- One of two posts that keep a lifting beam upright as it rises 50 mm. The post moves with the beam.
- Datum: the floor, with the beam down; all heights in mm.
- Fixed bushes, PTFE-lined, 20 bore: from 168.5 to 183.5 and from 232.5 to 247.5. Their sleeve ends at 168 and 248. The post must stay in both bushes at every height.
- Beam: underside at 260, with a round seat of 28 diameter up to 262. An M8 screw comes down through it, its tip at 250.
- Cables run below, up to 94. Under one of the two posts also lies the end of a shaft for lowering by hand, its axis at 106; the socket that turns it comes in through a 16 mm hole, so it reaches 114 at most.
- Load per post, beam raised: 245 N sideways at the pad's top, then at 321, plus 15 N m from the beam's offset weight.
- Many short strokes, dry, indoors; 600 a year.

Worst is the raised beam. The upper bush ends at 247.5 mm, so 245 N acts 73.5 mm above it: 18 N m, or 33 with the offset weight. A 20 mm post then sees about 42 MPa, which C45 takes easily. Wear matters more, so the running surface is ground and hard chromed, at 19.93 mm for a free slide in the bushes.

Length follows from the stroke. The foot lies at 118 mm, so when raised it is level with the lower sleeve's end and both bushes still guide it. Lowered, it clears the cables by 24 mm, but the hand shaft's socket by only 4 mm, so the post can't grow downward.

The head is 28 mm across, to fit the beam's seat and give the M8 screw a broad face to clamp. It starts at 250 mm, 2 mm above the sleeve. Two flats, 24 mm apart, let a spanner hold the post while the screw is tightened; they stop below the seat, which stays round.

The part in CadQuery (millimetres):

```python
"""Guide post."""

import cadquery as cq

PLATE, WEB = 10, 6  # heavy and light plate
TROUGH_Z = 197
TROUGH_FLOOR = TROUGH_Z + WEB
BEAM_TOP = 266
THROW = 25
STROKE = 2 * THROW
BED_Z = TROUGH_FLOOR
BED_TOP = BED_Z + PLATE
POST_D, POST_HEAD_D, POST_PLAY, POST_FLATS, POST_PILOT = 20, 28, 0.07, 24, 2
SLEEVE_TAIL = 45
GUIDE_FOOT = BED_TOP - SLEEVE_TAIL - STROKE
PITCH = {3: 0.5, 4: 0.7, 5: 0.8, 6: 1, 8: 1.25, 10: 1.5, 12: 1.75}
POINT = 0.3


def pair(spacing):
    return -spacing / 2, spacing / 2


def turned(points):
    """A turned piece from its half section through (diameter, z) points, in the XZ plane."""
    return (
        cq.Workplane("XZ")
        .polyline([(d / 2, z) for d, z in points])
        .close()
        .revolve(360, (0, 0), (0, 1))
    )


def core(d, pitch=None):
    """The tap drill of a thread."""
    return round(d - (pitch or PITCH[d]), 1)


def tap_depth(d, thread):
    """How deep the tap drill goes under a blind thread."""
    return thread + 3 * PITCH[d]


def blind(d, depth, drill, drilled):
    """The room of a blind hole and of the drill that went before; its mouth is at the origin and it runs to -z."""
    return turned([(0, 0), (d, 0), (d, -depth), (drill, -depth), (drill, -drilled), (0, -drilled - POINT * drill)])


def tapped(d, thread):
    return blind(d, thread, core(d), tap_depth(d, thread))


END_THREAD = 16
BEAM_UNDER = BEAM_TOP - WEB
GUIDE_SHOULDER, GUIDE_TOP = BEAM_UNDER - 10, BEAM_UNDER + POST_PILOT

d, head = POST_D - POST_PLAY, POST_HEAD_D - 0.03
post = turned([
    (0, GUIDE_FOOT), (d - 2, GUIDE_FOOT), (d, GUIDE_FOOT + 1), (d, GUIDE_SHOULDER), (head - 1, GUIDE_SHOULDER),
    (head, GUIDE_SHOULDER + 0.5), (head, GUIDE_TOP - 0.5), (head - 1, GUIDE_TOP), (0, GUIDE_TOP)])
post = post.cut(tapped(8, END_THREAD).translate((0, 0, GUIDE_TOP)))

# spanner flats
flats = (
    cq.Workplane("XY", origin=(0, 0, BEAM_UNDER - 1))
    .pushPoints([(0, y) for y in pair(POST_FLATS + POST_D)])
    .rect(POST_HEAD_D, POST_D)
    .extrude(-POST_D)
)

result = post.cut(flats)
```
